- Lid on the ear side of a headphone cup: it holds the sound unit in, keeps fingers off it, lets the sound out and carries the pad.
- Datum: centre of the cup's rim; angles from x.
- Rim: 60.3 mm outside, 2 mm wall.
- Three 2.2 mm screws at radius 26.5, at 90°, 210° and 330°.
- Behind it a foam gasket, 38 to 46 mm across and 3 mm thick, must be squeezed to 2 mm and seal front from back.
- The sound unit's opening is 36 mm; 300 V lies about 4 mm behind the rim plane.
- Foam pad: 59.6 mm bore, stretched over lid and cup. It must hold in use, yet pull off by hand.
- Room: 66 mm across, 3 mm thick.
- Skin moisture; 1 m drop.
- 480 a year.

This is a flat lid, so it is cut from 2 mm phenolic laminate: insulating, stiff enough to squeeze the gasket, and needing no mould.

The disc is 60.2 mm across and covers the cup's rim. Three hooks, each 18 mm wide, reach out to a radius of 32 mm. They stand 1.9 mm proud, enough to catch stretched foam and little enough for it to pull off. Their corners are rounded so that they don't cut it. They sit at the screws, where the lid is held down against the pull.

Sound passes through 43 holes of 3 mm at a pitch of 5 mm, which open 304 mm² and leave 2 mm webs. They are too small for a finger. All lie within the gasket's 38 mm bore, so none leaks sound past the seal.

The screw holes are 2.6 mm for the 2.2 mm screws.

CAD program (CadQuery, mm):

```python
"""Baffle."""

from math import hypot, sqrt
import cadquery as cq

SCREW_HOLE = 2.6
SCREW_R = 26.5
SCREW_ANGLE = 90
GASKET_BORE = 38
BAFFLE_D, BAFFLE_T, GUARD_HOLE, GUARD_PITCH = 60.2, 2, 3, 5  # a lid on the cup's rim
HOOK_R, HOOK_W = 32, 18  # for the pad


def perforation(d, pitch, hole):
    """Staggered rows of holes that lie within a circle d."""
    n = int(d / pitch)
    spots = [((i + j % 2 / 2) * pitch, j * pitch * sqrt(3) / 2) for j in range(-n, n + 1) for i in range(-n, n + 1)]
    return [p for p in spots if hypot(*p) <= (d - hole) / 2]


def hooks():
    return (
        cq.Workplane("XY")
        .polarArray(SCREW_R, SCREW_ANGLE, 360, 3)
        .rect(HOOK_W, HOOK_W)
        .extrude(BAFFLE_T)
        .intersect(cq.Workplane("XY").circle(HOOK_R).extrude(BAFFLE_T))
        .edges("|Z")
        .fillet(1)
    )


ears = hooks()
baffle = (
    cq.Workplane("XY")
    .circle(BAFFLE_D / 2)
    .extrude(BAFFLE_T)
    .union(ears)
    .pushPoints(perforation(GASKET_BORE, GUARD_PITCH, GUARD_HOLE))
    .circle(GUARD_HOLE / 2)
    .cutThruAll()
    .polarArray(SCREW_R, SCREW_ANGLE, 360, 3)
    .circle(SCREW_HOLE / 2)
    .cutThruAll()
)

result = baffle
```
